Design the blade of a two-blade toy quadcopter rotor that turns clockwise, seen from above. The blades fold for the bag and open by spin alone.

- Pivot: a 2.6 mm pin, 6 mm from the rotor axis, in a slot 2.4 mm high between two hub halves 8 mm wide. A boss 4 mm across stands in the slot on the rotor axis. The slot's middle plane is the datum.
- The blade swings at least 90° to either side.
- The drone's body begins 64 mm from the rotor axis. The top of the arm lies 5.2 mm below the datum near the axis and 7.2 mm below it further out.
- The pair lifts 42 g at 7,900 rpm, on a torque of 4.4 mNm.
- It will hit walls, furniture and fingers, and must neither shatter nor cut.
- 800,000 a year.

Knocks decide the material. Polypropylene bends and recovers where a stiffer plastic would chip, and it moulds well in thin sections.

Square edges would cut a finger: the leading edge, trailing edge and tip are only about 0.7 mm thick, and the tip moves at 827 x 0.056 = 46 m/s. The upper and lower corners of all these edges are therefore rounded to 0.3 mm, which leaves hardly any flat between them.

The blade reaches 50 mm from its pivot, 56 mm from the rotor axis, and so stays 8 mm clear of the body. It is about 14 mm wide near the root and 9 mm at the tip, with rounded tip corners. The inner part moves more slowly through the air, so it stands steeper: 19° at 17 mm from the pivot, falling to about 11° at the tip. A slight camber adds lift. Thickness goes from about 1 mm to 0.8 mm.

The eye is 2.2 mm high in the 2.4 mm slot and has a 2.8 mm bore, so it swings freely. A blade of about 0.53 g, with its centre of mass 26 mm from the rotor axis, pulls with 0.00053 x 827² x 0.026 = 9.4 N. The two sides of the eye, 2.1 x 2.2 mm each, take this at about 1 MPa. A tapering boss leads the pull into the thin blade, and a shallow recess in its top keeps it from getting thick.

The part in CadQuery (millimetres):

```python
"""Blade A."""

import math
import cadquery as cq

WALL = 0.9
BLADE_PIN = 2.6
BLADE_L, BLADE_EYE_R, BLADE_EYE_H, BLADE_BOSS_L = 50, 3.5, 2.2, 9.8
# The corners hidden in the boss are round too, so that the rim is one smooth loop
BLADE_PLAN = [(-1, -3, 0.6), (15, -9.3, 24), (BLADE_L, -4.4, 1.6), (BLADE_L, 4.5, 1.6), (10, 6.1, 18), (4.3, 5, 0.6), (4.3, 0, 0.6), (-1, 0, 0.6)]
BLADE_ROWS = [(-4, 0, 0, 1.2), (3, 2, 0, 1.15), (10, 12.5, 0.4, 1.05), (17, 19, 1, 0.95), (24, 18, 1.2, 0.9), (31, 15.5, 1.2, 0.85), (38, 13.5, 1.1, 0.85), (45, 12, 1, 0.8), (52, 11, 0.9, 0.8)]
BLADE_SHEET = (-11, 9)
BLADE_EDGE_R = 0.3  # upper and lower corners of the rim, so that it doesn't cut


def tan(angle):
    return math.tan(math.radians(angle))


def outline(corners):
    """The face inside corners (x, y, radius)."""
    points = [(x, y) for x, y, r in corners]
    sketch = cq.Sketch().polygon(points + points[:1])
    for x, y, r in corners:
        sketch = sketch.reset().vertices(cq.selectors.NearestToPointSelector((x, y, 0))).fillet(r)
    return sketch.reset()


def blade_line(row, share):
    """Three points across the blade at one row: share 0 is its mean line, 1 its upper and -1 its lower face."""
    s, pitch, camber, thick = row
    behind, ahead = BLADE_SHEET
    return [(c, c * tan(pitch) - camber * end + share * thick / 2 * (1 - 0.4 * end)) for c, end in ((behind, 1), ((behind + ahead) / 2, 0), (ahead, 1))]


def make_blade_b():
    """Turns anticlockwise from above; origin on its pivot."""
    sections = []
    for row in BLADE_ROWS:
        upper, lower = blade_line(row, 1), blade_line(row, -1)
        section = (
            cq.Workplane("YZ", origin=(row[0], 0, 0))
            .moveTo(*upper[0])
            .threePointArc(upper[1], upper[2])
            .lineTo(*lower[2])
            .threePointArc(lower[1], lower[0])
            .close()
        )
        sections.append(section.val())
    drop = (
        cq.Workplane("XY")
        .moveTo(0, BLADE_EYE_R)
        .threePointArc((-BLADE_EYE_R, 0), (0, -BLADE_EYE_R))
        .ellipseArc(BLADE_BOSS_L, BLADE_EYE_R, -90, 90)
        .close()
        .extrude(BLADE_EYE_H / 2, both=True)
    )
    plan = cq.Workplane("XY", origin=(0, 0, -8)).placeSketch(outline(BLADE_PLAN)).extrude(16)
    half = math.degrees(math.acos(BLADE_EYE_R / (BLADE_BOSS_L - WALL)))
    recess = (
        cq.Workplane("XY", origin=(0, 0, BLADE_EYE_H / 2))
        .ellipseArc(BLADE_BOSS_L - WALL, BLADE_EYE_R - WALL, -half, half, startAtCurrent=False)
        .close()
        .extrude(-0.8)
    )
    pivot = cq.Workplane("XY").circle((BLADE_PIN + 0.2) / 2).extrude(BLADE_EYE_H, both=True)
    return (
        cq.Workplane(obj=cq.Solid.makeLoft(sections))
        .intersect(plan)
        .faces("%BSPLINE")
        .edges()
        .fillet(BLADE_EDGE_R)
        .union(drop)
        .cut(recess)
        .cut(pivot)
    )


result = make_blade_b().mirror("XZ")
```
